A sheet-metal connector box hangs off the back of a robot base by three M8 screws along its front edge, and each screw needs a stiffener inside to carry the 2 mm floor out to the rear. The screw stands 16 mm from the inner face of the front wall and clamps onto a round pad 36 mm across; the floor is 296 mm deep inside, with 2 mm bend radii at both ends, and on one side a 4.2 mm standoff stands 25 mm from the screw's line. The circuit board that it helps to carry lies over that stiffener, 10 mm above the floor. The three together bear the box at about 15 kg and a fitter leaning on its rear edge with 300 N; 1200 are needed a year.

The floor alone would bend at the edge of the pad, so the stiffener must start over the screw and run the full depth. A flat bar does it: S235, 6 mm thick, laser-cut and welded to the floor.

It is 288 mm long, which keeps each end 4 mm from the wall and clear of the bend. At 36 mm it is as wide as the pad and still misses the standoff by 5 mm. At 6 mm thick it passes 4 mm under the circuit board.

The fitter's share is 100 N, 264 mm from the pad's edge: 26.4 Nm on a section modulus of 36 × 6² / 6 = 216 mm³, or 122 MPa. The box's weight adds about 26 MPa, and the steel yields at 235. One 9 mm hole takes the screw, 12 mm from the front end, and the corners are rounded to 3 mm.

CAD program (CadQuery, mm):

```python
"""Box rib. Carries the box's floor out from a foot screw.

The origin lies on top of the floor, on the screw's line and midway between the front and rear walls; the front is toward -Y.
"""

import cadquery as cq

CLEARANCE = {3: 3.4, 4: 4.5, 5: 5.5, 6: 6.6, 8: 9, 10: 11, 12: 13.5, 16: 17.5, 20: 22, 24: 25}
BOX_FEET = [(-110, -132), (0, -132), (110, -132)]
BOX_RIB = (36, 288, 6)

width, length, t = BOX_RIB
rib = (
    cq.Workplane("XY")
    .box(width, length, t, centered=(True, True, False))
    .edges("|Z")
    .fillet(3)
    .faces(">Z")
    .workplane(origin=(0, BOX_FEET[0][1], t))
    .hole(CLEARANCE[8])
)

result = rib
```
